Cover for the cable side of a robot's shoulder. It keeps coolant mist and chips out and comes off for service. Positions are (forward, up) from the J2 axis; depths are from the shoulder's middle plane.

- Seam: a flat rim at depth 84, with a gasket that is 0.8 thick when tightened.
- Rim outline, as it is at the middle plane: radius 72 round J2, running down to 8 mm corners round the two lowest screws; the rear edge bulges at R227.5, the front edge is hollow at R160. The shoulder's 1° draft draws it in by 1.5 all round at the seam.
- M4 threads: (37, 53), (60, −22), (29, −79), (18, −170), (−108, −170), (−94, −54), (−50, 43).
- Inside: a cable clamp at (−50, −60) reaches depth 97.5. Within 40 mm of J2 the cables need clear depth to 107.
- Outside limit: depth 130.
- No load but knocks and wiping.
- 300 a year.

The cover is a shallow curved shell that must seal along a flat rim and stand knocks. At 300 a year a press tool for sheet wouldn't pay, so it is sand cast in A356 with 3.2 mm walls. Its sides have 1.5° draft. Only the seam, the screw seats and the holes are machined.

The face is gently crowned. Over J2 it rises into a raised field with a round cap, because the cables turn inward there: the inside is about 112 mm deep on the axis, where 107 is needed. The outside ends at 117 mm.

The seven screws stand in solid bosses, with their heads seated 10 mm above the rim. Each seat is a 10 mm wide notch open to the nearest edge, so coolant runs out and a cutter reaches it from above.

CAD program (FreeCAD, mm):

```python
"""Far shoulder cover. The origin lies 40 behind the J2 axis and 390 below it, on the shoulder's middle plane; X points
forward and Z out of the shoulder. The last step mirrors the cover in Y to fit the cable side, so that up is -Y in the result."""

import math
import FreeCAD as App
import Part
from FreeCAD import Vector

J2_OUT, J2_UP = 40, 390
J2_AT = (J2_OUT, J2_UP)
DRAFT = 1
STOCK = 2
COVER_WALL = 3.2
GASKET_SET = 0.8
CLEAR = {3: 3.4, 4: 4.5, 5: 5.5, 6: 6.6, 8: 9, 10: 11}
SCALLOP = 10
SCALLOP_SEAT = 10

ORIGIN = Vector(0, 0, 0)
UP = Vector(0, 0, 1)


def tangents(circles, z=0.0):
    """The straight runs of a band laid anticlockwise round circles (x, y, r); r < 0 makes a hollow curve."""
    runs = []
    for (x0, y0, r0), (x1, y1, r1) in zip(circles, circles[1:] + circles[:1]):
        normal = math.atan2(y1 - y0, x1 - x0) - math.acos((r0 - r1) / math.hypot(x1 - x0, y1 - y0))
        out = Vector(math.cos(normal), math.sin(normal), 0)
        runs.append((Vector(x0, y0, z) + out * r0, Vector(x1, y1, z) + out * r1))
    return runs


def tangent_arc(start, tangent, end):
    """The arc that leaves start along tangent and runs to end."""
    chord = end - start
    way = Vector(tangent).normalize() + Vector(chord).normalize()
    return Part.Arc(start, start + way * (chord.Length / way.dot(way)), end).toShape()


def contour(circles, inset=0.0, z=0.0):
    """The outline of that band, drawn in by inset, at height z."""
    runs = tangents([(x, y, r - inset) for x, y, r in circles], z)
    edges = []
    for (start, end), (following, _) in zip(runs, runs[1:] + runs[:1]):
        edges += [Part.LineSegment(start, end).toShape(), tangent_arc(end, end - start, following)]
    return Part.Wire(edges)


def ring_of(count, diameter, start=0.0, at=(0, 0)):
    return [(at[0] + diameter / 2 * math.cos(a), at[1] + diameter / 2 * math.sin(a)) for a in (math.radians(start + 360 * k / count) for k in range(count))]


def slope(height, angle=DRAFT):
    return height * math.tan(math.radians(angle))


def drafted(circles, inset, z, height, angle=DRAFT):
    """A band's outline drawn up along Z with draft."""
    return Part.makeLoft([contour(circles, inset, z), contour(circles, inset + slope(height, angle), z + height)], True, True)


def notches(screws, outline):
    """For each of a cover's screws, the slot that opens its seat toward the nearest edge."""
    rim = contour(outline)
    middle = rim.BoundBox.Center
    slots = []
    for x, y in screws:
        p = Vector(x, y, 0)
        outward = (p - Vector(middle.x, middle.y, 0)).normalize()
        nearest = rim.distToShape(Part.Vertex(p + outward))[1][0][0]
        w = (nearest - p).normalize()
        slots.append([(x, y, SCALLOP / 2), (x + 8 * w.x, y + 8 * w.y, SCALLOP / 2)])
    return slots


CHEEK_SEAM = 84
CHEEK = [(*J2_AT, 72), (150, 250, 227.5), (-68, 220, 8), (58, 220, 8), (226, 250, -160)]
SHOULDER_FACE, SHOULDER_CROWN, SHOULDER_EDGE, SHOULDER_RIDGE = 107, 420, 4.5, 77
SHOULDER_DROP = (138, -116, 57, 111)  # length, direction, radius, height
SHOULDER_CAP = (49, 27, 20, 117, 82)  # radii of dome, ring and button; height; turn
SHOULDER_SCREWS = [(77, 443), (100, 368), (69, 311), (58, 220), (-68, 220), (-54, 336), (-10, 433)]


def crown(high, radius, through, heading):
    """A long roller that crowns a cover: its ridge lies at Z = high, through a point, in that direction."""
    way = Vector(math.cos(math.radians(heading)), math.sin(math.radians(heading)), 0)
    return Part.makeCylinder(radius, 800, Vector(*through, high - radius) - way * 400, way)


def lens(radius, z0, z1, foot, at=(0, 0)):
    """A shallow dome from radius at z0 to its top at z1, on a sloping foot."""
    top, edge = Vector(0, 0, z1), Vector(radius, 0, z0)
    arc = tangent_arc(top, Vector(1, 0, 0), edge)
    rest = Part.makePolygon([edge, Vector(radius + foot / 2, 0, z0 - foot), Vector(0, 0, z0 - foot), top])
    rim = Part.Wire([arc] + rest.Edges)
    return Part.Face(rim).revolve(ORIGIN, UP, 360).translated(Vector(*at, 0))


def teardrop(sizes, at, z0, inset=0.0):
    """The raised field round a joint's cap."""
    length, heading, radius, high = sizes

    def pointed(r, tip, z):
        x, y = r * math.cos(math.radians(78)), r * math.sin(math.radians(78))
        wire = Part.Wire([
            tangent_arc(Vector(x, y, 0), Vector(y, -x, 0), Vector(tip, 1.5, 0)),
            Part.LineSegment(Vector(tip, 1.5, 0), Vector(tip, -1.5, 0)).toShape(),
            tangent_arc(Vector(x, -y, 0), Vector(y, x, 0), Vector(tip, -1.5, 0)),
            Part.Arc(Vector(x, y, 0), Vector(-r, 0, 0), Vector(x, -y, 0)).toShape(),
        ])
        wire.Placement = App.Placement(Vector(*at, z), App.Rotation(UP, heading))
        return wire

    return Part.makeLoft([pointed(radius + 5 - inset, length + 4 - 2 * inset, z0 - inset), pointed(radius - 4 - inset, length - 18 - 2 * inset, high - inset)], True, True)


def sector(reach, start, z, height, angle):
    """A triangle of 60 degrees from the Z axis, drawn up with draft."""
    r = reach / math.sqrt(3)
    a = math.radians(start + 30)
    middle = (r * math.cos(a), r * math.sin(a))

    def triangle(radius, level):
        points = [Vector(x, y, level) for x, y in ring_of(3, 2 * radius, start + 90, middle)]
        return Part.makePolygon(points + points[:1])

    return Part.makeLoft([triangle(r, z), triangle(r - 2 * slope(height, angle), z + height)], True, True)


def ball(radius, z0, z1):
    """The radius and the centre's height of the sphere that passes radius at z0 and has its top at z1."""
    r = (radius ** 2 + (z1 - z0) ** 2) / (2 * (z1 - z0))
    return r, z1 - r


def ball_arc(sphere, x0, x1):
    """The sphere's upper outline in the XZ plane, from x0 to x1."""
    r, centre = sphere
    return Part.Arc(*[Vector(x, 0, centre + math.sqrt(r ** 2 - x ** 2)) for x in (x0, (x0 + x1) / 2, x1)]).toShape()


def ball_meets(sphere, x, z, lean):
    """Where a line through (x, z), leaning by lean per unit of height, leaves the sphere's top."""
    r, centre = sphere
    a, b, c = 1 + lean ** 2, x * lean + z - centre, x ** 2 + (z - centre) ** 2 - r ** 2
    t = (math.sqrt(b ** 2 - a * c) - b) / a
    return Vector(x + lean * t, 0, z + t)


def cap(sizes, at, z0):
    """The round cap over a joint: a dome of six fields, every other one raised, round a button. Gives the dome and the raised fields."""
    radius, ring, button, high, turn = sizes

    low = ball(radius, z0 + 1, high - 1.7)
    foot = ball_meets(low, button, high - 1, -0.5)
    sides = Part.makePolygon([Vector(radius, 0, z0 + 1), Vector(radius + 1.5, 0, z0 - 2), Vector(0, 0, z0 - 2), Vector(0, 0, high)])
    outline = Part.Wire([
        ball_arc(ball(button, high - 1, high), 0, button),
        Part.LineSegment(Vector(button, 0, high - 1), foot).toShape(),
        ball_arc(low, foot.x, radius),
    ] + sides.Edges)
    pieces = [Part.Face(outline).revolve(ORIGIN, UP, 360).rotated(ORIGIN, UP, 45)]

    raised = ball(radius - 1, z0 + 2.2, high - 0.4)
    inner = ball_meets(raised, ring - 4, high - 10, 0.5)
    floor = z0 + 0.6
    sides = Part.makePolygon([Vector(radius - 1, 0, z0 + 2.2), Vector(radius - 0.2, 0, floor), Vector(inner.x - (inner.z - floor) / 2, 0, floor), inner])
    outline = Part.Wire([ball_arc(raised, inner.x, radius - 1)] + sides.Edges)
    for start in (15, 135, 255):
        field = Part.Face(outline).revolve(ORIGIN, UP, 80).rotated(ORIGIN, UP, start + 50)
        for side in (start, start + 120):
            field = field.cut(sector(2 * radius, side, z0 - 2, 12, -3))
        pieces.append(field)
    return [piece.rotated(ORIGIN, UP, turn - 15).translated(Vector(*at, 0)) for piece in pieces]


def cover_bosses(screws, z0, high, d=SCALLOP + 6):
    return [Part.makeCone(d / 2, d / 2 + slope(high, 2), high, Vector(*p, z0)) for p in screws]


def cover_cuts(seam, outline, screws):
    """The seam, the screws' notches and their holes."""
    seat = seam + SCALLOP_SEAT
    box = contour(outline).BoundBox
    land = Part.makeBox(box.XLength + 40, box.YLength + 40, 5, Vector(box.XMin - 20, box.YMin - 20, seam + GASKET_SET - 5))
    seats = [Part.Face(contour(slot, z=seat)).extrude(Vector(0, 0, 32)) for slot in notches(screws, outline)]
    depth = SCALLOP_SEAT + 2
    holes = [Part.makeCylinder(CLEAR[4] / 2, depth + 0.5, Vector(*p, seat - depth)) for p in screws]
    return [land] + seats + holes


def shoulder_cover_blank():
    """The cover as cast."""
    low, inset = CHEEK_SEAM + GASKET_SET - STOCK, slope(CHEEK_SEAM)

    def shell(wall):
        body = drafted(CHEEK, inset + wall, low - bool(wall), 40, angle=1.5)
        body = body.common(crown(SHOULDER_FACE - wall, SHOULDER_CROWN, J2_AT, SHOULDER_RIDGE))
        top = max(body.Faces, key=lambda f: f.CenterOfMass.z)
        body = body.makeFillet(SHOULDER_EDGE - 0.8 * wall, top.Edges)
        return body.fuse(teardrop(SHOULDER_DROP, J2_AT, SHOULDER_FACE - 6, wall)).removeSplitter()

    room = shell(COVER_WALL)
    room = room.fuse(lens(SHOULDER_CAP[0] - 6, SHOULDER_DROP[3] - COVER_WALL + 0.5, SHOULDER_CAP[3] - COVER_WALL - 2, 2, J2_AT)).removeSplitter()
    for boss in cover_bosses(SHOULDER_SCREWS, low - 2, 40):
        room = room.cut(boss)
    cover = shell(0)
    for piece in cap(SHOULDER_CAP, J2_AT, SHOULDER_DROP[3]):
        cover = cover.fuse(piece)
    return cover.cut(room).removeSplitter()


def make_shoulder_cover():
    cover = shoulder_cover_blank()
    for tool in cover_cuts(CHEEK_SEAM, CHEEK, SHOULDER_SCREWS):
        cover = cover.cut(tool)
    return cover.removeSplitter()


result = make_shoulder_cover().mirror(ORIGIN, Vector(0, 1, 0))
Part.show(result)
```
